- A cabinet's lid is an angle of 4 mm ABS sheet: a roof part and a front part that hangs from it. A telescopic stay on the right holds it open, and this piece takes the stay's upper end.
- Datum: the inner corner between roof and front sheet, which has a radius of 4.
- Stay pivot: 156 behind, 36 below. A shoulder screw with a shank 10 x 30 passes through the stay's eye, which takes 10 of it, and this piece.
- A cross rail, 20 deep, lies under the roof sheet; its front face is 213 behind.
- The stay brakes with up to 160 N, in varying directions.
- The front sheet must not fold at the corner.
- Keep clear: everything lower than 294 below, for the device under test, and a moving beam that comes to 166 behind, up to 165 below, plus its crossbar, 182 behind, 30 to 62 below.
- 30 a year.

The stay's pull has to reach both sheets and the rail, so the rib is an angle, cemented to all three. ABS bonds to ABS with solvent, and routing gives the whole outline from one sheet. The shoulder screw leaves 20 for the rib, which sets the thickness.

The upper leg is 22 deep and ends against the rail. A lug 30 wide hangs from it round the pivot, with radii of 7 at its roots and a 10.1 mm hole. If the rail alone held the leg, 160 N in the worst direction, at a lever of 62, would give 6.2 MPa in the 20 x 22 section, far below what ABS bears.

The front leg braces the corner. It is 100 deep at the top, with a 20 mm radius inside, and tapers to 3 at 294 below, where the device's space begins. The outer corner is rounded to 4.5, so the rib seats on both sheets and not in their bend.

CAD program (CadQuery, mm):

```python
"""Stay rib. The datum, the inner corner between roof and front sheet, lies at x = -326, z = 814.

x runs to the rear, z up, and y = 0 is the middle of the rib's thickness.
"""

import cadquery as cq

HOOD_X = 330
ROOF_Z = 818
ROOF_EDGE = 8
LID_T = 4
RIB_T, RIB_DEPTH, RIB_KNEE, LID_RAIL_X = 20, 22, 100, (-113, -57)
RIB_FOOT_Z, STRAP_T = 520, 3  # below the ribs, the chamber is clear for a device of 645 x 645 x 320
STAY_HEAD = (-170, 778)
STAY_LUG = 30
STUD_HOLE = 10.1


def lid_frame(foot_z, foot, knee, thickness):
    """An angle under the lid's skin. Its front leg is foot deep at the height foot_z, and knee deep at the top."""
    x, z = LID_T - HOOD_X, ROOF_Z - LID_T
    return (
        cq.Workplane("XZ")
        .polyline([(x, foot_z), (x + foot, foot_z), (x + knee, z - RIB_DEPTH), (LID_RAIL_X[0], z - RIB_DEPTH), (LID_RAIL_X[0], z), (x, z)])
        .close()
        .extrude(thickness / 2, both=True)
        .edges(cq.selectors.NearestToPointSelector((x + knee, 0, z - RIB_DEPTH)))
        .fillet(20)
        .edges(cq.selectors.NearestToPointSelector((x, 0, z)))
        .fillet(ROOF_EDGE - LID_T + 0.5)
    )


def make_lid_rib():
    return lid_frame(RIB_FOOT_Z, STRAP_T, RIB_KNEE, RIB_T)


x, z = STAY_HEAD
lug_bottom, lug_top = z - STAY_LUG / 2, ROOF_Z - LID_T
rib_bottom = lug_top - RIB_DEPTH

lug = (
    cq.Workplane("XZ")
    .center(x, (lug_bottom + lug_top) / 2)
    .rect(STAY_LUG, lug_top - lug_bottom)
    .extrude(RIB_T / 2, both=True)
    .edges("|Y and <Z")
    .fillet(STAY_LUG / 2 - 1)
)
stud_hole = cq.Workplane("XZ").center(x, z).circle(STUD_HOLE / 2).extrude(RIB_T / 2, both=True)

result = (
    make_lid_rib()
    .union(lug)
    .edges(cq.selectors.BoxSelector((x - STAY_LUG, -1, rib_bottom - 1), (x + STAY_LUG, 1, rib_bottom + 1)))
    .fillet(7)
    .cut(stud_hole)
)
```
